A cymbal's post has to tilt on top of its column and stay put. I want one design, used twice face to face: one on the column, one under the post.

Datum is the tilt axis, a horizontal M6 × 70 bolt with a square neck 6 mm wide. A wing nut at 1 N m pulls the two together with 833 N; nut and washers leave 58 mm of the bolt for both. The column's end is a 12 mm steel tube, the post's foot a solid 12 mm plug. Both are knurled over 16 mm and meant for a permanent press fit square to the bolt.

A stroke twists the joint with 3 N m. The post must stand exactly upright in one setting and reach at least 45°. Two per stand makes 20,000 a year.

Friction faces of this size would hold under 2 N m at 833 N, so the halves lock with face teeth. There are 28 of them, in steps of 12.9°, with 35° flanks on a ring from 22 to 32 mm across. They hold 833 N × 13.5 mm / tan 35° = 16 N m. The ring is set a quarter tooth round, so two identical pieces mesh with the post upright.

Teeth, socket and neck seat in one piece mean zinc die casting, then chrome. The socket is 18 mm outside, with a bore of 11.98 mm, 16 mm deep, drilled after casting for the knurled ends. Its axis is 15 mm behind the tooth plane.

The disc is 26 mm thick there, so two take 52 mm of the bolt. To keep the walls even it is cored from behind, leaving a 2.2 mm rim, a 13 mm boss and four ribs. A 6.7 mm square pocket stops the bolt turning.

The model, in CadQuery:

```python
"""Tilter half. Two alike, face to face: one takes the upper tube, the other the cymbal stud. The bolt lies along x."""

from math import radians, tan
import cadquery as cq

DIE_DRAFT = 1
CORE_DRAFT = 1.5
CAST_R, DRILL_POINT = 0.4, 118
TEETH, TOOTH_FLANK, TOOTH_TIP = 28, 35, 0.7  # face teeth; their tips stand this far beyond the middle plane
DISC_D, DISC_BACK, DISC_FACE, DISC_WALL, DISC_FLOOR = 32, 11, 15, 2.2, 4
RELIEF_D, RELIEF = 22, 1.4
TILT_BOSS_D = 13
TILT_BORE = 6.2
TILT_RIBS = 4
TILT_RIB_T = 1.6
NECK_AF, NECK_DEEP = 6.7, 4.5  # takes the square neck of a DIN 603 M6 bolt
SOCKET_D, SOCKET_BORE, SOCKET_FLOOR, SOCKET_END, SOCKET_BLEND = 18, 11.98, 19, 35, 1.5


def tand(angle):
    return tan(radians(angle))


def tooth_gap():
    """The gap between two face teeth, along +y. Its flanks run to the axis, so that they bear along their whole length."""
    sections = []
    for radius in (RELIEF_D / 2 - RELIEF, DISC_D / 2 + 1):
        half = radius * tand(90 / TEETH)
        wide = half + 1.1 * TOOTH_TIP * tand(TOOTH_FLANK)
        points = [
            cq.Vector(DISC_FACE - half / tand(TOOTH_FLANK), radius, 0),
            cq.Vector(DISC_FACE + 1.1 * TOOTH_TIP, radius, -wide),
            cq.Vector(DISC_FACE + 1.1 * TOOTH_TIP, radius, wide),
        ]
        sections.append(cq.Wire.makePolygon(points, close=True))
    return cq.Solid.makeLoft(sections)


machined = True

half = (
    cq.Workplane("YZ")
    .circle(DISC_D / 2)
    .extrude(DISC_FACE + TOOTH_TIP, taper=DIE_DRAFT)
    .union(cq.Workplane("YZ").circle(DISC_D / 2).extrude(-DISC_BACK, taper=DIE_DRAFT))
    .union(cq.Workplane("XY").circle(SOCKET_D / 2).extrude(-SOCKET_END))
)
# where the socket meets the rim of the disc
half = half.edges(cq.selectors.BoxSelector((-10, -10, -17), (10, 10, -12))).fillet(SOCKET_BLEND)

# cored from behind, between the ribs
pockets = (
    cq.Sketch()
    .circle(DISC_D / 2 - DISC_WALL)
    .circle(TILT_BOSS_D / 2, mode="s")
    .parray(DISC_D / 4, 0, 360, TILT_RIBS)
    .rect(DISC_D / 2, TILT_RIB_T, mode="s")
    .reset()
    .vertices()
    .fillet(1.5)
)
cores = (
    cq.Workplane("YZ", origin=(-DISC_BACK, 0, 0))
    .placeSketch(pockets)
    .extrude(DISC_BACK + DISC_FACE - DISC_FLOOR, taper=CORE_DRAFT)
    .rotate((0, 0, 0), (1, 0, 0), 180 / TILT_RIBS)
)
half = half.cut(cores)
half = half.faces("|X").faces(">X[1]").edges().fillet(CAST_R)  # the pocket floors

half = half.cut(
    cq.Workplane("YZ", origin=(DISC_FACE - RELIEF, 0, 0))
    .circle(RELIEF_D / 2)
    .extrude(2 * RELIEF, taper=-5)
)

# a quarter tooth round, so that they mesh with the stud upright
gap = tooth_gap()
gaps = [
    gap.rotate(cq.Vector(0, 0, 0), cq.Vector(1, 0, 0), (n + 0.25) * 360 / TEETH)
    for n in range(TEETH)
]
half = half.cut(cq.Workplane(obj=cq.Compound.makeCompound(gaps)))

neck = cq.Sketch().rect(NECK_AF, NECK_AF).vertices().fillet(0.4)
half = half.cut(
    cq.Workplane("YZ", origin=(NECK_DEEP - DISC_BACK, 0, 0))
    .placeSketch(neck)
    .extrude(-NECK_DEEP, taper=-CORE_DRAFT)
)

if machined:
    half = half.cut(cq.Workplane("YZ").circle(TILT_BORE / 2).extrude(DISC_D, both=True))
    half = half.cut(
        cq.Workplane("XZ")
        .polyline(
            [
                (0, -SOCKET_FLOOR + SOCKET_BORE / 2 / tand(DRILL_POINT / 2)),
                (SOCKET_BORE / 2, -SOCKET_FLOOR),
                (SOCKET_BORE / 2, -SOCKET_FLOOR - SOCKET_END),
                (0, -SOCKET_FLOOR - SOCKET_END),
            ]
        )
        .close()
        .revolve(360, (0, 0, 0), (0, 1, 0))
    )

result = half
```
